- Keeps the inner rings of two 6001 bearings apart in a turning head. The inner rings stand still while the outer rings turn.
- Gap between the bearings: 17 mm.
- Shaft: 12 mm. It enters last and blind, when bearings and spacers already sit in their housing.
- Inner rings are 17.1 mm across at the face; shields and outer rings beyond that must not be touched.
- A second spacer, between the outer rings, surrounds this one: 24 mm bore, same length, turning.
- Axial load: the head's weight, about 20 N.
- 40 a year; dry, enclosed.

The load is trivial; assembly is the problem. A plain tube would drop to one side between the bearings, and the shaft would hit its edge.

So the spacer has a belly of 23.4 mm, which centres it in the 24 mm bore around it. With the outer spacer's own 0.1 mm of play, it can then sag by only 0.4 mm. Its own bore is 12.2 mm, so its edge stands about 0.3 mm in the shaft's way, and a 0.5 mm lead-in at each end catches that.

The belly stops 4 mm short of both ends. There the outside drops to 16 mm, so only the inner rings are touched. Once the shaft is in, it holds the spacer central and the belly runs clear of the turning one.

Aluminium is enough for 20 N and quick to turn, one end after the other. Both ends are alike, so it can't be fitted the wrong way round.

The model, in build123d:

```python
"""Inner spacer. Its belly keeps it centred in the outer spacer until the spindle comes."""

from build123d import *

COLLAR_D = 16
BEARING_W = 8
BEARING_PITCH = 25
INNER_SPACER_BORE = 12.2
INNER_SPACER_D = 23.4
INNER_SPACER_END = 4
LEAD_IN = 0.5


def outline(points, holes=(), cuts=()):
    """A face through corners (x, y) or (x, y, radius), less round holes (x, y, d) and other faces."""
    with BuildSketch() as sketch:
        Polygon(*(p[:2] for p in points), align=None)
        for x, y, radius in (p for p in points if len(p) == 3):
            fillet(sketch.vertices().sort_by_distance((x, y, 0))[0], radius)
        for x, y, d in holes:
            with Locations((x, y)):
                Circle(d / 2, mode=Mode.SUBTRACT)
        for cut in cuts:
            add(cut, mode=Mode.SUBTRACT)
    return sketch.sketch


def spin(points):
    """Adds a half section (radius, z), revolved about z."""
    revolve(Plane.XZ * outline(points), Axis.Z)


r, b, end, length = INNER_SPACER_D / 2, INNER_SPACER_BORE / 2, COLLAR_D / 2, BEARING_PITCH - BEARING_W
half = [(b, LEAD_IN), (b + LEAD_IN, 0), (end, 0), (end, INNER_SPACER_END), (r - LEAD_IN, INNER_SPACER_END), (r, INNER_SPACER_END + LEAD_IN)]
with BuildPart() as part:
    spin([*half, *((x, length - z) for x, z in reversed(half))])

result = part.part
```
